We need the window of a status lamp in the side of a delivery robot. It closes an opening in a 3 mm plastic cover, lies flush outside, and carries the lamp's circuit board.

Take the middle of the opening, on the cover's inner face, as datum.
- The opening is a trapezium: 264 mm long at 18.5 below the middle, 344 long at 18.5 above, with 0.3 to spare all round and rounded corners.
- The cover's inner face is flat only up to 20.5 above the middle; then it curves inward.
- The board is 214 x 16 x 1.6 mm, with two 3.2 mm holes 200 apart on the middle line. Its front, with the LEDs, lies 10 mm behind the datum. A plug is pushed into its back near the centre.

It is wiped with disinfectant and meets shoes and trolleys. 400 a year.

The lens must pass light, take knocks and hold a board, so I mould it in dark blue polycarbonate. Moulding gives bosses and flange in one piece.

The visible part is 3 mm thick, flush with the cover, and fills the trapezium with 0.3 mm round it. Behind it a 2 mm flange laps the cover's inner face for bonding. It reaches 5.7 mm past the opening below, but only 1.7 above, where it ends just as the cover begins to curve.

Two bosses, 200 mm apart and 10 high, set the board's distance. Their 2.3 mm pilots take 2.9 mm tapping screws. Bosses and pilots are drafted so that they leave the mould.

The board is held only near its ends, and the plug would bend it in the middle. A drafted pin, 5 mm below the centre, backs it there.

The part in CadQuery (millimetres):

```python
"""Side lens."""

import cadquery as cq

WALL = 3  # of all formed covers
SIDE_LAMP = [(132, 197), (172, 234)]  # lower and upper edge: half length, and height above the floor that the robot stands on
LENS_FLANGE = 2
LAMP_SCREWS = 200
LAMP_REST = 5
SIDE_LAMP_Z = (SIDE_LAMP[0][1] + SIDE_LAMP[1][1]) / 2
BOSS_H, BOSS_PILOT = 10, 2.3  # moulded bosses for ST2.9 screws


def mirrored(half):
    """The points of a half outline, after their mirror images."""
    return [(-u, v) for u, v in reversed(half)] + list(half)


def turned(profile):
    """The solid of a profile (radius, z) about z."""
    return cq.Workplane("XZ").polyline(profile).close().revolve(360, (0, 0), (0, 1))


def screw_boss(height):
    """A drafted boss with its tip on z = 0."""
    return turned([(BOSS_PILOT / 2, 0), (2.8, 0), (2.8 + 0.02 * height, height), (BOSS_PILOT / 2 - 0.01 * height, height)])


def board_rest(height):
    """A drafted pin that backs a lamp board at its socket."""
    return turned([(0, 0), (1.2, 0), (1.2 + 0.02 * height, height), (0, height)])


(low_x, low_z), (high_x, high_z) = SIDE_LAMP
lens = (
    cq.Workplane("XY", origin=(0, -SIDE_LAMP_Z, 0))
    .polyline(mirrored(SIDE_LAMP)).close()
    .extrude(WALL)
    .edges("|Z").fillet(3)
)
flange = (
    cq.Workplane("XY", origin=(0, -SIDE_LAMP_Z, 0))
    .polyline(mirrored([(low_x + 3, low_z - 6), (high_x + 11, high_z + 2)])).close()
    .polyline(mirrored([(low_x - 1, low_z + 1.5), (high_x - 5, high_z - 1.5)])).close()
    .extrude(-LENS_FLANGE)
    .edges("|Z").fillet(2)
)
lens = lens.union(flange)
for x in (-LAMP_SCREWS / 2, LAMP_SCREWS / 2):
    lens = lens.union(screw_boss(BOSS_H).translate((x, 0, -BOSS_H)))
lens = lens.union(board_rest(BOSS_H).translate((0, -LAMP_REST, -BOSS_H)))

result = lens
```
